Please close the open top of a steel tube that serves as the column of an assembly arm. Dropped screws and dust must stay out. The tube measures Ø89.95 outside; its mouth is bored Ø79 to a depth of 10 mm, with a 0.5 mm chamfer. The closure goes in before the arm's sleeve, bored Ø90, is lowered over the column, so nothing may stand out beyond the tube. It carries no load apart from a hand leaning on it, must not rattle loose, and needs no removal in normal service. It is in plain sight at the top of the column. Indoor use, 12 pieces a year.

With no real load, the cap only has to stay put and look tidy. At twelve a year it is turned from a slice of 6061 bar; a moulded plug would need a tool for so few.

The spigot is Ø79.05, which gives 0.05 mm of interference in the Ø79 seat, so no screw or glue is needed. Aluminium grows more than steel when warm, so the fit does not slacken in a hot shop. The spigot is 8 mm long and stays 2 mm clear of the seat's end, so the flange lands on the tube. A 0.5 mm chamfer starts it straight. The flange is Ø88 and 3 mm thick: it covers the joint but stays about 1 mm inside the tube's edge all round, and the sleeve passes. Its top edge has a 1 mm chamfer.

The model, in CadQuery:

```python
"""Column cap."""

import cadquery as cq

LEAD_IN = 0.5
COLUMN_D = 90
CAP_T, CAP_SPIGOT_D, CAP_SPIGOT_L = 3, 79, 8


def column_cap_outline():
    r, spigot = COLUMN_D / 2 - 1, CAP_SPIGOT_D / 2 + 0.025  # pressed in
    return [(0, -CAP_SPIGOT_L), (spigot - LEAD_IN, -CAP_SPIGOT_L), (spigot, LEAD_IN - CAP_SPIGOT_L), (spigot, 0), (r, 0), (r, CAP_T - 1), (r - 1, CAP_T), (0, CAP_T)]


points = column_cap_outline()

result = cq.Workplane("XZ").polyline(points).close().revolve(360, (0, 0), (0, 1))
```
